- Joins an outdoor switchgear enclosure to the bay beside it, round the opening through which three bus conductors pass. It ties the two steel housings together, bonds them electrically and keeps rain out.
- Datum: centre of the opening, on the enclosure wall's outer face.
- The opening is 740 x 300 mm with 40 mm corners, and must stay clear.
- The bay's side, a 3 mm sheet, stands parallel to the wall at 15 mm.
- Four M10 x 16 bolts come from inside the bay, at ±250 mm along and ±175 mm up. The enclosure's side can't be reached with a spanner.
- A closed-cell foam strip, 9 mm wide and 6 mm thick, makes the seal. It should be squeezed by a third.
- The sections are pushed together on site, where both are anchored to the pad.
- 120 a year.

Bolts can be turned only from the bay, so the threads must be in this part, and the 15 mm between the housings sets its thickness. I laser-cut a ring from 15 mm S235, mill the seal's groove and tap ten M10 holes. It is welded round the opening and then powder-coated with the wall, its threads plugged, because the bond passes through them.

- **Thread:** after the bay's 3 mm sheet, 13 mm of each bolt is in steel.
- **Groove:** 10 mm wide and 4 mm deep. Where the 6 mm foam is pressed flush, it has the third it needs and the housings meet face to face. Ten bolts keep it within 0.1 mm of that all round (see the last point). The bolts' serrated heads bite through the paint for the bond.
- **Seal outside the bolts:** water that reaches the joint finds no bolt hole before the foam.
- **Local bosses:** the ring is only 25 mm wide. At each bolt a 30 mm round boss grows inward and leaves 5 mm of metal between thread and groove. It stays 10 mm clear of the opening.
- **Ten bolts:** the four at (±250, ±175) mm alone wouldn't squeeze the foam by a third all round. At a third it pushes with about 0.05 N/mm², or 0.45 N per mm of its length. Between two of them, 500 mm apart, that would bow a 200 mm wide strip of the bay's 3 mm sheet, held at its ends, by 0.45 x 500⁴ / (384 x 210,000 x 450) = 0.8 mm. The foam eases as the sheet gives, and they would settle near 0.6 mm, which leaves a squeeze of 1.4 mm, about a quarter. So the ring has six more M10 holes with the same bosses, at (0, ±175) and (±395, ±100) mm. At most 250 mm of foam then lies between neighbours, which cuts the bow to a sixteenth, 0.05 mm, and leaves a squeeze of 1.95 mm, a third. A single bolt in the middle of each end would leave 330 mm round each corner, and three times that bow. I ask the bay's designer for six more 11 mm holes in its side to match, and six more M10 x 16 bolts.

The part in build123d (millimetres):

```python
"""Throat flange. Welded round a wall's throat, and tapped for the bolts that tie and bond the bay to it; the gasket lies outside them"""

from build123d import *

CUT = Mode.SUBTRACT
THROAT_W = 740
THROAT_H = 300
THROAT_RIM, THROAT_CORNER, THROAT_FLANGE_T, THROAT_BOLT_SPAN, THROAT_END_SPAN = 50, 40, 15, 500, 200
THROAT_GROOVE_AT, THROAT_GROOVE = 40, (10, 4)  # from the opening; width, depth


def corners(width, height):
    return [(a * width / 2, b * height / 2) for a in (-1, 1) for b in (-1, 1)]


THROAT_BOLTS = corners(THROAT_BOLT_SPAN, THROAT_H + THROAT_RIM) + corners(THROAT_W + THROAT_RIM, THROAT_END_SPAN)
THROAT_BOLTS += [(0, s * (THROAT_H + THROAT_RIM) / 2) for s in (-1, 1)]  # at most 250 of gasket between neighbours


def band(ring, width, thick):
    """It follows a rounded rectangle: length, width, corner."""
    with BuildPart() as strip:
        with BuildSketch():
            for grow, mode in ((width, Mode.ADD), (-width, CUT)):
                RectangleRounded(ring[0] + grow, ring[1] + grow, ring[2] + grow / 2, mode=mode)
        extrude(amount=thick)
    return strip.part


def grooved(blank, ring, width, deep):
    """For a seal in its top face."""
    with BuildPart() as plate:
        add(blank)
        with Locations((0, 0, blank.bounding_box().max.Z)):
            add(band(ring, width, -deep), mode=CUT)
    return plate.part


def throat_ring():
    """Length, width and corner of the gasket's middle line."""
    return THROAT_W + 2 * THROAT_GROOVE_AT, THROAT_H + 2 * THROAT_GROOVE_AT, THROAT_CORNER


def throat_flange_blank():
    with BuildPart() as flange:
        with BuildSketch():
            RectangleRounded(THROAT_W + 2 * THROAT_RIM, THROAT_H + 2 * THROAT_RIM, THROAT_CORNER)
            RectangleRounded(THROAT_W + THROAT_RIM, THROAT_H + THROAT_RIM, THROAT_CORNER, mode=CUT)
            with Locations(*THROAT_BOLTS):
                Circle(THROAT_FLANGE_T)
                Circle(5, mode=CUT)
        extrude(amount=THROAT_FLANGE_T)
    return flange.part


result = grooved(throat_flange_blank(), throat_ring(), *THROAT_GROOVE)
```
